A linear actuator stands on this piece and leans about one pin. Use the pin's axis as datum, z along the actuator.

At z = 50 is the actuator's end face, with a 30 mm register 2.5 deep and four M6 threads, 12 deep, on a 58 mm circle at 45° to the pin. On the other side stands an eye 21 mm thick with an 18 mm end radius. Its bush is 22 mm long, and its shoulder, 34 mm wide, begins 29 mm from the pin. The pin is 18 mm and clamps over 41 mm between head and nut; the bush must stay free when the nut is tight.

The actuator leans up to 30° either way and transmits 5.9 kN in push and pull. Dry indoor use. Plan for 240 a year.

Fork and flange are one piece, so no joint lies between pin and actuator. It is turned from 42CrMo4, the fork is milled standing, and the pin hole is reamed through both cheeks; then it is plated with that hole plugged, since a coat of 0.01 mm on its wall would take up the pin's 0.02 mm of play.

The slot is 22.3 mm, which leaves the bush 0.3 mm before the nut draws the cheeks in. Flats 41 mm apart suit the pin and leave cheeks of 9.35 mm. At 5.9 kN the pin presses on them with about 18 MPa.

The cheek ends are rounded to 16.5 mm about the pin, so they stay 12.5 mm off the eye's shoulder as the actuator leans. Their flanks widen at 20° into the 46 mm body. The slot goes 22 mm past the pin, 4 mm clear of the eye.

The flange is 70 mm across and 10 thick. A pilot 2 mm long centres it, so the four screws only clamp. Chamfers at the slot's mouth guide the eye in.

The model, in build123d:

```python
"""Lower clevis."""

import math
from build123d import *

CLEAR = {3: 3.4, 4: 4.5, 5: 5.5, 6: 6.6}
LEAD_IN = 0.5
PIN_HOLE = 18
BUSH_L = 22
CLEVIS_SLOT, FORK_LEAD = BUSH_L + 0.3, 1.5  # the bush stays free when the pin's nut draws the cheeks in
CLEVIS_D, CLEVIS_FLATS, CLEVIS_TIP, CLEVIS_THROAT, CLEVIS_FLAT_L = 46, 41, 17, 22, 20
CLEVIS_TAPER = 20
FLANGE_D = 70
FLANGE_T = 10
FLANGE_SCREWS = 58
FLANGE_PILOT = 30
PILOT_H = 2
SLIP = 0.06  # play of a pilot
CASE_Z = 50
DOWN = (Align.CENTER, Align.CENTER, Align.MAX)


def polar(r, degrees):
    return r * math.cos(math.radians(degrees)), r * math.sin(math.radians(degrees))


def circle_of(d, count=4, start=45, centre=(0, 0)):
    return [(centre[0] + x, centre[1] + y) for x, y in (polar(d / 2, start + 360 * i / count) for i in range(count))]


def half_section(*points):
    """The half section of a round piece, from (diameter, z) corners."""
    with BuildSketch(Plane.XZ) as section:
        Polygon(*[(d / 2, z) for d, z in points], align=None)
    return section.sketch


def lead_in(d, size=LEAD_IN):
    """Chamfers the mouth of a bore under each current location."""
    Cone(d / 2 - size, d / 2 + size, 2 * size, align=DOWN, mode=Mode.SUBTRACT)


def both_sides(width, z=0):
    """The two ends of a hole along y."""
    return [Plane((0, s * width / 2, z), z_dir=(0, s, 0)) for s in (-1, 1)]


def fork_cuts(way):
    """Slot, mouth and flats of a clevis, seen along x; its cheeks point along z times way."""
    with BuildSketch(Plane.YZ) as cuts:
        with Locations((0, way * (CLEVIS_D / 2 - CLEVIS_THROAT))):
            Rectangle(CLEVIS_SLOT, CLEVIS_D)
        with Locations(*[(s * CLEVIS_SLOT / 2, way * CLEVIS_TIP) for s in (-1, 1)]):
            RegularPolygon(FORK_LEAD, 4)
        with Locations(*[(s * (CLEVIS_FLATS / 2 + 5), way * (CLEVIS_D / 2 - CLEVIS_FLAT_L)) for s in (-1, 1)]):
            Rectangle(10, CLEVIS_D)
    return cuts.sketch


LOWER_CLEVIS_BODY = [(CLEVIS_D, -CLEVIS_TIP), (CLEVIS_D, CASE_Z - FLANGE_T), (FLANGE_D - 1, CASE_Z - FLANGE_T), (FLANGE_D, CASE_Z - FLANGE_T + 0.5)]
LOWER_CLEVIS_FLANGE = [(FLANGE_D, CASE_Z - 0.5), (FLANGE_D - 1, CASE_Z), (FLANGE_PILOT - SLIP, CASE_Z), (FLANGE_PILOT - SLIP, CASE_Z + PILOT_H - LEAD_IN),
                       (FLANGE_PILOT - SLIP - 1, CASE_Z + PILOT_H)]
CHEEK_R = CLEVIS_TIP - 0.5
CHEEK_START = polar(CHEEK_R, -CLEVIS_TAPER)  # (x, z): where the flank leaves the round end
CHEEK_END = (CLEVIS_D / 2, CHEEK_START[1] + (CLEVIS_D / 2 - CHEEK_START[0]) / math.tan(math.radians(CLEVIS_TAPER)))

with BuildPart() as part:
    revolve(half_section((0, -CLEVIS_TIP), *LOWER_CLEVIS_BODY, *LOWER_CLEVIS_FLANGE, (0, CASE_Z + PILOT_H)), Axis.Z)
    extrude(fork_cuts(-1), amount=CLEVIS_D, both=True, mode=Mode.SUBTRACT)
    (x0, z0), (x1, z1) = CHEEK_START, CHEEK_END
    with BuildSketch(Plane.XZ):
        with BuildLine():
            ThreePointArc((-x0, z0), (0, -CHEEK_R), (x0, z0))
            Polyline((x0, z0), (x1, z1), (x1, -CLEVIS_D), (-x1, -CLEVIS_D), (-x1, z1), (-x0, z0))
        make_face()
        Circle(PIN_HOLE / 2)
    extrude(amount=CLEVIS_D, both=True, mode=Mode.SUBTRACT)
    with Locations(*both_sides(CLEVIS_FLATS)):
        lead_in(PIN_HOLE)
    with Locations(*circle_of(FLANGE_SCREWS)):
        Hole(CLEAR[6] / 2)

result = part.part
```
